Two screwed-on doors close the front of a sheet-metal cabinet. This upright stands between them and gives their inner edges something to be fixed to.

Heights are from the cabinet's underside.

- It is welded between the floor's upstand, which ends at 35 mm, and the top's downturned edge, which ends at 700 mm. Its front is flush with both.
- The doors leave a 4 mm gap on the upright's centreline. Each has M5 screws 14 mm from its edge, at 80, 365 and 650 mm.
- The screws go in from the front; the doors come off for service.
- Someone leaning on the doors may press on its middle with 200 N. It should give no more than 2 mm.
- Equipment is passed in on both sides, so it should be narrow.

The doors' screws lie 16 mm either side of the centreline. A 60 mm wide face reaches 28 mm behind each door. The bend rounds off the outer 4 mm, which leaves 24 mm of flat seat, and flat metal round every screw.

A flat 2 mm strip would fold under a leaning hand. Two 20 mm flanges turned inward make a channel about 160 times as stiff. Over its 665 mm length it gives about 1 mm under 200 N at the middle.

Threads in 2 mm sheet would strip after a few door removals, so six 6.4 mm holes take press-in M5 nuts. The part is laser-cut and bent from stainless 304, like the sheets it is welded to. Its ends are square and butt against the floor's and the top's edges.

The model, in build123d:

```python
"""Mullion. x runs upward from the cabinet's underside, and z into the cabinet from the upright's front.
DECK, BEAM_TOP (the cabinet's underside) and DOOR_SCREW_LEVELS are heights above the ground."""

from functools import cache
from build123d import *

DECK = 940  # top of the cabinet
BEAM_TOP = 200
PANEL = 2
EAVE = 40
KERB = 35
MULLION = (60, 20)
DOOR_GAP = 4
DOOR_SCREW_EDGE, DOOR_SCREW_LEVELS = 14, (280, 565, 850)
CLINCH_SHANK = 6.4
CUT = Mode.SUBTRACT
HANGING = (Align.CENTER, Align.CENTER, Align.MAX)


def grid(xs, ys, z=0):
    return [Pos(x, y, z) for x in xs for y in ys]


def either(size):
    return -size / 2, size / 2


def drilled(places, diameter, depth):
    with Locations(*places):
        Cylinder(diameter / 2, depth, align=HANGING, mode=CUT)


def folded(path, thickness, radius, start, end):
    """Sheet folded along a path of (y, z) points on its middle line, from x = start to end."""
    with BuildSketch(Plane.YZ.offset(start)) as section:
        with BuildLine() as line:
            FilletPolyline(*path, radius=radius + thickness / 2)
        trace(line.edges(), thickness)
    extrude(section.sketch, end - start, dir=(1, 0, 0))


def channel(width, height, thick, start, end):
    """A U along x, open upward, with its web's underside at z = 0."""
    y = (width - thick) / 2
    folded([(-y, height), (-y, thick / 2), (y, thick / 2), (y, height)], thick, thick, start, end)


CABINET_HEIGHT = DECK - BEAM_TOP


def mullion_nuts():
    return grid([level - BEAM_TOP for level in DOOR_SCREW_LEVELS], either(DOOR_GAP + 2 * DOOR_SCREW_EDGE), PANEL)


@cache
def make_mullion():
    with BuildPart() as mullion:
        channel(*MULLION, PANEL, KERB, CABINET_HEIGHT - EAVE)
        drilled(mullion_nuts(), CLINCH_SHANK, PANEL)
    return mullion.part


result = make_mullion()
```
